Inside a phase contrast microscope objective, one part must carry both the phase plate, 16.2 mm across and 1 mm thick, and a 16.4 mm meniscus lens whose hollow side faces the plate. In mm forward from the front face of the next cell, the plate's rear lies at 0.18, the lens's flat rim, outside a 15.4 mm clear face, at 1.98, and the rear face of the preceding cell at 5.7; the rim and both cell faces set air gaps and must hold within 0.005 mm. The part slides by hand into a brass barrel with an 18.99 mm bore, measured for each of the 600 objectives a year, may sit at most 0.004 mm off its axis from 5 to 40 °C, and is clamped endwise between the two cells with no load on the glass.

One ledge, 0.8 mm thick, carries both pieces of glass: the lens goes in from the front and the plate from the rear. Its 15.4 mm opening leaves the lens's whole clear face open.

The bores are 16.45 and 16.25 mm, 0.05 mm over the glass. That leaves room to centre the lens on the cell's outside before the cement sets. The plate ends 0.18 mm inside the rear face, so the clamping force passes from cell to cell.

The cell is turned from brass bar, then lapped where turning isn't close enough. The ends are lapped to suit the measured lens. The outside, nominally 18.985 mm, is lapped to its own barrel with 0.002 to 0.008 mm of play, so it can sit no more than 0.004 mm off the axis.

Brass matches the barrel. Steel shrinks less by about 8 millionths per degree: from 20 to 5 °C that takes 8 x 19 x 15 = 2,300 millionths, or 0.0023 mm, and the tightest fit would jam. A black finish cuts stray light.

CAD program (FreeCAD, mm):

```python
"""Phase cell. Lens 4 goes in from the front and the plate from the rear, on the two sides of one ledge."""

import math
import FreeCAD as App
import Part
from FreeCAD import Vector

EDGE = 0.2  # edge break; it clears the corner radius that the lathe leaves in the mating piece
NICKEL = 0.005  # on the inner barrel, which is drawn before plating
SHOULDER_Z = 4.9
TIP_Z = SHOULDER_Z + 44.74
LENS_SUNK = 0.02  # the doublet is cemented on a gauge, so far under the tip that a slide meets metal
FACES = [
    (0, 2.1, 0.25), (-2.33, 2.1, 5.64), (-4.32, 8.64, 0.12),  # front doublet, S-BSL7 and S-LAH58
    (-169, 13.4, 2.34), (-15.76, 14.2, 0.12),  # meniscus, S-NBH56
    (10.53, 16.4, 3.51), (26.2, 15.4, 1.96),  # meniscus, S-FPL51
    (0, 16.2, 1), (0, 16.2, 0.26),  # phase plate in the pupil, B270
    (81, 15.6, 0.7), (7.99, 13.7, 7.05), (-11.02, 13.7, 0.12),  # doublet, S-NBH56 and S-FPL51
    (16.36, 14.6, 0.6), (7.44, 11.5, 6.4), (-7.14, 11.5, 0.6), (-32.6, 11.5, 0.12),  # triplet, N-KZFS4, S-FPL53 and N-KZFS2
    (5.62, 9.8, 3.64), (0, 9.8, 2.65), (3.33, 5.1, 2.74),  # doublet, S-FPM2 and S-NBH56
    (-4.9, 5.1, 0.6), (86.5, 8, 1.15),  # biconcave lens, N-KZFS5
    (-8.16, 6.6, 0.6), (28.3, 10.8, 5), (-8.31, 10.8, 0),  # rear doublet, N-KZFS2 and S-NBH56
]
VERTEX_Z = [TIP_Z - LENS_SUNK - sum(face[2] for face in FACES[:k]) for k in range(len(FACES) + 1)]
FRONT_FACE = {3: 3, 4: 5, 5: 9, 6: 10, 7: 12, 8: 13, 9: 14, 10: 16, 11: 17, 12: 19, 13: 21, 14: 22}  # of each lens
LENS_D = {n: max(FACES[k][1], FACES[k + 1][1]) for n, k in FRONT_FACE.items()}
PLATE_D = FACES[7][1]
CEMENT = 0.05  # on the diameter; each lens is centred on its cell's outside before the cement sets
STACK_D = 19
CELL_PLAY = 0.005
CELL_D = STACK_D - 2 * NICKEL - CELL_PLAY
MENISCUS_CELL_Z = 40.2
PHASE_CELL_Z = 34.5


def section(base, *corners):
    """Half section through corners (diameter, height) or (diameter, height, chamfer), with its origin at height base."""
    points = [Vector(d / 2, 0, z - base) for d, z, *_ in corners]
    outline = []
    for k, (d, z, *size) in enumerate(corners):
        if size:
            for neighbour in (points[k - 1], points[(k + 1) % len(points)]):
                outline.append(points[k] + (neighbour - points[k]).normalize() * size[0])
        else:
            outline.append(points[k])
    return Part.Face(Part.makePolygon(outline + outline[:1]))


def height(face):
    """Height of a lens face at its rim."""
    radius, rim, _ = FACES[face]
    return VERTEX_Z[face] - (radius and radius - math.copysign(math.sqrt(radius**2 - rim**2 / 4), radius))


bore_4, plate_bore, clear_d = LENS_D[4] + CEMENT, PLATE_D + CEMENT, FACES[6][1]
cell = section(
    PHASE_CELL_Z, (CELL_D, PHASE_CELL_Z, EDGE), (CELL_D, MENISCUS_CELL_Z, EDGE), (bore_4, MENISCUS_CELL_Z, EDGE), (bore_4, height(6)),
    (clear_d, height(6)), (clear_d, height(7)), (plate_bore, height(7)), (plate_bore, PHASE_CELL_Z, EDGE),
).revolve(Vector(0, 0, 0), Vector(0, 0, 1), 360)

result = cell
Part.show(result)
```
